The output shaft of our small gearmotor has two moulded plastic ends, and I need the piece that joins them into one stiff shaft. Datum: the middle of the shaft. Each plastic end starts gripping 5.5 mm from the middle and has room for the piece up to 16 mm out. From there a 1.6 mm vent hole runs on along the axis. The ends are acetal. When both ends are pushed home, their distance apart must come out right without a gauge. The ends must not turn against each other, because one carries a wheel and the other a travel-counting disc.

Between them an idler gear runs freely on this piece, from -1.1 to 5.3 mm, with a 2.6 mm bore. The wheel's weight bends the shaft: up to 65 N·mm at 5.4 mm from the middle. Grease, indoors. 40,000 a year.

Two jobs conflict: the idler gear wants a round journal, and the plastic ends want something they cannot turn on. So the middle 10.6 mm is round, 2.5 mm across, and both ends are 2 mm squares whose corners stay on the same 2.5 mm circle. The whole piece then comes from one round wire, and the gear slides on over the squares.

At this volume cold forming suits it: the squares are formed and trimmed with hardly any waste. The material is 23MnB4, a bolt steel made for forming.

At 65 N·mm the square section sees about 65 MPa at its corners, which is low for steel.

The length is 32 mm, so that the core bottoms in both ends at 16 mm and its length alone sets their distance. For that it needs enough end face round the 1.6 mm vent. A 0.4 mm chamfer turned on the corners would leave a face 1.7 mm across, which rests on a ring only 0.05 mm wide, or 0.26 mm². A push of 20 N puts 77 MPa on it, above acetal's yield of about 65 MPa, and the core sinks in. So the chamfer is 0.15 mm and follows the outline of the square. The end face is then 1.7 mm across the flats and 2.2 mm across the corners, and 0.84 mm² of it rests round the vent, which brings 20 N down to about 24 MPa.

A turned chamfer of 0.2 mm would leave more, about 1.4 mm², but it doesn't reach the flats. The moulded seats grip each flat with a rib, and opposite ribs stand 1.8 mm apart. Sharp edges 2 mm apart would shave them, and shavings under the end face would spoil the distance. The 1.7 mm face passes between the ribs, and the chamfer behind it presses them aside. Each square offers 10.35 mm of grip.

The part in build123d (millimetres):

```python
"""Shaft core. The idler gear runs on its round middle. It bottoms in both shaft ends, so its length sets their end float."""

from build123d import *

core_d, core_w, core_l, journal_l, core_chamfer = 2.5, 2, 32, 10.6, 0.15  # round under the idler gear, square at both ends


def core_square(z, corners):
    """The section of the core's ends: a square, cut off round at a diameter over its corners."""
    with BuildSketch(Plane.XY.offset(z)) as section:
        Circle(corners / 2)
        Rectangle(core_w, core_w, mode=Mode.INTERSECT)
    return section.sketch


with BuildPart() as core:
    extrude(core_square(0, core_d), amount=core_l / 2, both=True)
    levels = core.edges().group_by(Axis.Z)
    chamfer(levels[0] + levels[-1], core_chamfer)  # on flats and corners: passes the seats' ribs, yet leaves a face to bottom on
    Cylinder(core_d / 2, journal_l)

result = core.part
```
